This piece joins a floor robot's plastic drive wheel to the last gear of its gearbox; with two in each robot, 200,000 are needed a year. Measured outward from the gear's inner face, the nylon gear takes up 0 to 5.6 mm and has a 3.35 mm bore, two sintered bushes of 4 mm bore lie at 5.8 to 9.8 and 15.3 to 19.3 mm, and the wheel's hub, which has a 3.91 mm bore and in its outer face a hexagonal socket 7.04 mm across flats and 2.5 mm deep, runs from 19.5 mm to that face at 25.3 mm, beyond which nothing may stand out. It enters through the wheel from outside and the gear goes on last, from inside; it turns at 80 rpm, carries 11 N at the tyre and a peak of 0.25 N m either way, and the floor may be damp.

Torque has to pass from steel into soft plastic at both ends, and each end solves it differently. In the hub a hexagonal head, 7 mm across flats and 2.5 mm thick, bears on six flats and lies flush with the wheel. In the gear a straight knurl, rolled on the 3.4 mm tip and raised to 3.6 mm over the ridges, is pressed into the 3.35 mm bore. A knurl of 0.5 mm pitch has 21 ridges. If they stood no higher than 3.4 mm, they would bite 0.025 mm deep over 4.7 mm of length, and 0.25 N m, or 147 N at the tip's surface, would load the nylon to 147 / (21 x 0.025 x 4.7) = 60 MPa, where damp nylon yields at about 45 MPa. At 3.6 mm they bite 0.125 mm, the pressure falls to 12 MPa, and the tip still passes the bushes.

Such a headed pin is typical cold heading work: C10C wire is upset, the head trimmed to its hexagon and the tip reduced and knurled, with almost no waste. Zinc, 5 µm thick, protects it from damp.

The shank is 3.96 mm and runs in the 4 mm bushes. The step down to the tip starts at 5.6 mm, where the gear ends; the knurl stops 0.4 mm short of it, which leaves room for the rolls. The gear is pressed on until it is flush with the tip's end, which keeps 0.2 mm of end play to the first bush. The tip is the weakest section; at 0.25 N m the shear stress in the 3.2 mm core that this knurl leaves is 16 x 250 / (π x 3.2³) = 39 MPa, low for this steel.

The part in CadQuery (millimetres):

```python
"""Axle. The hexagon drives the wheel; the tip is knurled and pressed into the wheel gear."""

import math
import cadquery as cq

OUTPUT_Z = 12.2
END_PLAY = 0.2
CASE_FLOOR = 18
WHEEL_WIDE = 16
WHEEL_X = 120
MOTOR_X = 90.5  # the motor's face
WHEEL_AT = WHEEL_X - WHEEL_WIDE / 2 - MOTOR_X  # the wheel's inner side, from that face
AXLE_D, AXLE_TIP, AXLE_FLATS, AXLE_HEAD = 3.96, 3.4, 7, 2.5
KNURL_D, KNURL_CORE, RIDGES = 3.6, 3.2, 21  # straight knurl, rolled on the tip


def polar(r, angle):
    return r * math.cos(math.radians(angle)), r * math.sin(math.radians(angle))


def turned(corners):
    """A section of (radius, z) corners revolved about z."""
    return cq.Workplane("XZ").polyline(corners).close().revolve(360, (0, 0), (0, 1))


AXLE_SHOULDER = CASE_FLOOR - END_PLAY - OUTPUT_Z
AXLE_NECK = WHEEL_AT + WHEEL_WIDE - AXLE_HEAD - OUTPUT_Z
KNURL_END = AXLE_SHOULDER - 0.4  # where the lead-in of the gear's bore begins
KNURL = [polar((KNURL_D, KNURL_CORE)[k % 2] / 2, 180 * k / RIDGES) for k in range(2 * RIDGES)]
AXLE_SHANK = [(0, KNURL_END), (AXLE_TIP / 2, KNURL_END), (AXLE_TIP / 2, AXLE_SHOULDER), (AXLE_D / 2, AXLE_SHOULDER + 0.5), (AXLE_D / 2, AXLE_NECK)]

bevel = turned([(0, 0), (KNURL_D / 2 - 0.4, 0), (KNURL_D / 2 + 0.4, 1), (KNURL_D / 2 + 0.4, AXLE_SHOULDER), (0, AXLE_SHOULDER)])
head = cq.Workplane("XY", origin=(0, 0, AXLE_NECK)).polygon(6, 2 * AXLE_FLATS / math.sqrt(3)).extrude(AXLE_HEAD)

axle = (
    cq.Workplane("XY")
    .polyline(KNURL)
    .close()
    .extrude(KNURL_END)
    .intersect(bevel)  # bevels the ridges' ends, which enter the gear first
    .union(turned([*AXLE_SHANK, (0, AXLE_NECK)]))
    .union(head)
)

result = axle
```
